In a servo motor the front ball bearing sits in an aluminium shield. When hot, its seat grows about 0.07 mm more than the bearing, so the outer ring must be held endwise or it will creep.

Take the bearing's rear face as datum.
- Bearing 35 × 72 × 17; only its outer ring, from radius 31 outward, may be touched. It stands 0.2 mm proud of the shield.
- Four M5 threads in the shield at radius 49, 90° apart.
- A 45 mm shaft collar turns in the middle.
- Coil ends surround the space from radius 56.6 outward; the rotor begins 19 mm behind the datum.
- The bearing carries 1.9 kN radially. A spring pushes the shaft forward with 150 N, and this part takes any push the other way.
- Up to 110 C, inside the sealed motor. We need 3,000 a year.

A flat ring does this job, and at 3,000 a year it can be laser-cut without a blanking tool. It is 3 mm S235, tumbled to take off the burrs and zinc-plated.

The hole has a radius of 32 mm. The ring therefore covers 4 mm of the bearing's outer ring and stays clear of the inner ring and the collar. The body ends at radius 43, with four lobes for the screws, rounded at 5.7 mm and blended into the rim with 4 mm fillets. The lobes reach radius 54.7, which leaves 1.9 mm to the coil ends; a full disc of that size would only add weight.

The screw holes are 5.5 mm. Because the bearing stands 0.2 mm proud, tightening the screws bends the ring slightly and presses it on the bearing before it can seat on the shield.

The model, in CadQuery:

```python
"""Bearing retainer."""

import math
import cadquery as cq

RETAINER_SCREW_R = 49
RETAINER_T, RETAINER_RADII, RETAINER_LOBE_R = 3, (32, 43), 5.7


def lobes(angle):
    """A round-ended bar across the plate, with a screw lobe at each end."""
    return (
        cq.Workplane("XY")
        .slot2D(2 * (RETAINER_SCREW_R + RETAINER_LOBE_R), 2 * RETAINER_LOBE_R, angle)
        .extrude(RETAINER_T)
    )


def on_rim(edge):
    center = edge.Center()
    return abs(math.hypot(center.x, center.y) - RETAINER_RADII[1]) < 0.01


result = (
    cq.Workplane("XY")
    .circle(RETAINER_RADII[1])
    .extrude(RETAINER_T)
    .union(lobes(0))
    .union(lobes(90))
    .edges("|Z")
    .filter(on_rim)
    .fillet(4)
    .faces(">Z")
    .workplane(origin=(0, 0, RETAINER_T))
    .hole(2 * RETAINER_RADII[0])
    .faces(">Z")
    .workplane(origin=(0, 0, RETAINER_T))
    .polarArray(RETAINER_SCREW_R, 0, 360, 4)
    .hole(5.5)
)
```
